Design the shank that hangs a small cloth gripper from a robot. A split clamp for 20 mm h9, 40 mm long, grips its upper end. Its lower end stands on an aluminium block and screws into an M10 × 1 thread there, 17 mm deep. Air lines run close in front of the shank up to 65 mm above the block's top, so the clamp has to sit above that; the shank's top may be at most 125 mm above the block. The worst load is 16 N sideways, 49.5 mm below the block's top. The tool should be light, the shank will be anodised with the rest, and a fitter must be able to tighten it with a spanner. Yearly need: 200.

The air lines take 65 mm and the clamp 40 mm, so the shank is 105 mm long. It is turned from 6061-T6 bar to 19.97 mm, the middle of h9, measured over the anodising.

A 15 mm bore, 95 mm deep from the top, takes out over half the section and leaves a 2.5 mm wall. At the clamp's lower edge the bending is 16 × 114.5 / 533 = 3.4 MPa. The foot stays solid enough for two spanner flats, 17 mm across and 8 mm high. A 3 mm hole runs on through the spigot so that the anodising bath can drain from the bore.

The spigot is 15 mm long with an 8.6 mm relief under the shoulder, so the shoulder seats square on the block. That relief is the weakest section: 16 × 49.5 / 61.5 = 13 MPa, before the tightening load.

The part in FreeCAD (millimetres):

```python
"""Stem."""

import math
import FreeCAD as App
import Part
from FreeCAD import Vector

EDGE = 0.3  # broken edges and lead-ins
M10 = 10
DRILL_POINT = 118
STEM_D = 19.97  # the middle of h9, once anodised
STEM_LENGTH, STEM_BORE, STEM_BORE_DEPTH = 105, 15, 95
SPIGOT_LENGTH, RELIEF_D, RELIEF_W = 15, 8.6, 2
DRAIN_D = 3  # lets the anodising bath out of the bore
STEM_FLATS, STEM_FLAT_LENGTH, STEM_CHAMFER = 17, 8, 0.6  # the flats lie on the solid foot


def edges_at(shape, z):
    """The edges centred at height z."""
    return [e for e in shape.Edges if abs(e.CenterOfMass.z - z) < 0.01]


def point(d):
    """Height of a drill's point."""
    return d / 2 / math.tan(math.radians(DRILL_POINT / 2))


def drilled(d, depth):
    """The room of a blind drilled hole under z = 0."""
    bore = Part.makeCylinder(d / 2, depth, Vector(0, 0, -depth))
    tip = Part.makeCone(0, d / 2, point(d), Vector(0, 0, -depth - point(d)))
    return bore.fuse(tip)


stem = Part.makeCylinder(STEM_D / 2, STEM_LENGTH)
stem = stem.makeChamfer(EDGE, edges_at(stem, 0))
relief = Part.makeCylinder(RELIEF_D / 2, RELIEF_W, Vector(0, 0, -RELIEF_W))
spigot = Part.makeCylinder(M10 / 2, SPIGOT_LENGTH - RELIEF_W, Vector(0, 0, -SPIGOT_LENGTH))
stem = stem.multiFuse([relief, spigot]).removeSplitter()
stem = stem.makeChamfer(STEM_CHAMFER, edges_at(stem, -SPIGOT_LENGTH) + edges_at(stem, STEM_LENGTH))

stem = stem.cut(drilled(STEM_BORE, STEM_BORE_DEPTH).translated(Vector(0, 0, STEM_LENGTH)))
stem = stem.cut(Part.makeCone(STEM_BORE / 2, STEM_BORE / 2 + EDGE, EDGE, Vector(0, 0, STEM_LENGTH - EDGE)))
stem = stem.cut(Part.makeCylinder(DRAIN_D / 2, SPIGOT_LENGTH + STEM_LENGTH, Vector(0, 0, -SPIGOT_LENGTH)))

for x in (-STEM_FLATS / 2 - STEM_D, STEM_FLATS / 2):  # spanner flats
    stem = stem.cut(Part.makeBox(STEM_D, STEM_D, STEM_FLAT_LENGTH, Vector(x, -STEM_D / 2, 0)))

result = stem
Part.show(result)
```
